Two toy gripper fingers close together because one worm sits between their wheels. Design that worm. It must hold the grip with the motor off.

Measure from the gear motor's front face, along its shaft. The shaft is 3 mm, round to 1.9 mm and D-shaped from there to 10 mm. The motor's gearbox won't stand a press force or the thrust of the grip. Fixed walls at 1.8 and 14.2 mm can take the thrust, up to 53 N either way.

Both wheels are soft sintered steel, oil-filled, 36 teeth, module 0.5, 3.6 mm wide. Their centres lie 8 mm from the motor's face and 12.25 mm to either side of the shaft. One turn of the worm moves them one tooth. The shaft turns at 200 rpm and gives 0.02 N m. Quantity: 20,000 a year.

One tooth per turn means a single start, with a lead of π x 0.5 = 1.57 mm. The wheels' pitch radius is 9 mm, so 12.25 mm centres leave the worm a 6.5 mm pitch diameter. Its lead angle is then atan(1.57 / 20.4) = 4.4 degrees. That is under the friction angle at a coefficient of 0.1, so the grip can't turn it back.

I turn it from free-cutting brass, which cuts a clean thread and runs well on oil-filled steel. The thread is 7.5 mm over its crests and goes the full length.

At 12 mm long it has 0.2 mm of play to each wall, and its flat ends push on those walls. The worm is bonded to the shaft, so in a fixed motor the gearbox would take the load until the worm had moved those 0.2 mm. I therefore ask the designer of the motor's bed to let the motor slide at least 0.3 mm each way, held against turning but not pinched, so that motor and worm shift together until the worm meets the wall. That leaves at most 1.5 mm for the thickness of the near wall, which must still take the 53 N. Only 0.1 mm of the slide is spare, so a forked 2 mm gauge between motor and worm sets the worm's place while it is bonded. The model below has only the worm. Until the bed gives that slide, the gearbox isn't safe from the thrust, so this must be settled before the worm is made. The bore is 3.05 mm. That slides on by hand and leaves a thin gap for retaining compound, since the gearbox can't take a press fit. About 8 mm of shaft lies in the bore, ample for this torque.

The part in build123d (millimetres):

```python
"""Jaw worm. z runs along the shaft, away from the motor; z = 0 is the worm's near end, 2 mm from the motor's front face."""

from math import acos, pi, radians, sin, tan
from build123d import *

RIB_DRAFT = 0.55
WORM_M = 0.5
WORM_R = 3.25
WORM_L = 12  # ends 0.2 short of each thrust wall; the motor needs room to slide at least 0.3 each way
N20_SHAFT = 3


def filled(edges):
    face = Face(Wire(edges))
    return face if face.normal_at().Z > 0 else -face


def outline(points):
    """A polygon; a third number rounds that corner."""
    corners = []
    for before, here, after in zip([points[-1], *points], points, [*points[1:], points[0]]):
        p = Vector(*here[:2])
        if len(here) < 3 or not here[2]:
            corners.append([p])
            continue
        a, b = (Vector(*before[:2]) - p).normalized(), (Vector(*after[:2]) - p).normalized()
        half = acos(a.dot(b)) / 2
        corners.append([p + a * (here[2] / tan(half)), p + (a + b).normalized() * (here[2] / sin(half) - here[2]), p + b * (here[2] / tan(half))])
    edges = []
    for corner, following in zip(corners, [*corners[1:], corners[0]]):
        edges += [Edge.make_three_point_arc(*corner)] if len(corner) == 3 else []
        edges += [Edge.make_line(corner[-1], following[0])] if (corner[-1] - following[0]).length > 1e-6 else []
    return filled(edges)


def disc(d, at=(0, 0)):
    return Pos(*at) * Rot(Z=37) * Face(Wire.make_circle(d / 2))


def prism(face, z0, z1, draft=RIB_DRAFT, on=Plane.XY):
    """The sketch at z0, drawn to z1 and narrowing on the way by its draft."""
    solid = Solid.extrude(Pos(Z=z0) * face, (0, 0, z1 - z0))
    if draft:
        sides = [f for f in solid.faces() if abs(f.normal_at().Z) < 0.5]
        solid = solid.draft(sides, Plane((0, 0, z0), z_dir=(0, 0, z1 - z0)), draft)
    return on.location * solid


def boss(faces, z0, z1, draft=RIB_DRAFT, on=Plane.XY, mode=Mode.ADD):
    add([prism(f, z0, z1, draft, on) for f in (faces if isinstance(faces, list) else [faces])], mode=mode)


def pocket(faces, z0, z1, draft=RIB_DRAFT, on=Plane.XY):
    boss(faces, z0, z1, draft, on, Mode.SUBTRACT)


WORM_LEAD, WORM_TIP_R, WORM_ROOT_R, WORM_ROOT_W = pi * WORM_M, WORM_R + WORM_M, 2.6, 0.35
JAW_WORM_BORE = N20_SHAFT + 0.05
bore = JAW_WORM_BORE

over = WORM_TIP_R + 0.1
wide = WORM_ROOT_W / 2 + (over - WORM_ROOT_R) * tan(radians(20))
section = Rot(X=90) * outline([(WORM_ROOT_R, -WORM_ROOT_W / 2), (over, -wide), (over, wide), (WORM_ROOT_R, WORM_ROOT_W / 2)])
groove = Solid.sweep(section, Wire([Edge.make_helix(WORM_LEAD, WORM_LEAD, WORM_R)]), is_frenet=True)
with BuildPart() as part:
    boss(disc(2 * WORM_TIP_R), 0, WORM_L, 0)
    for k in range(-1, int(WORM_L / WORM_LEAD) + 2):
        add(Pos(Z=k * WORM_LEAD) * groove, mode=Mode.SUBTRACT, clean=False)
    pocket(disc(bore), -1, WORM_L + 1, 0)

result = part.part
```
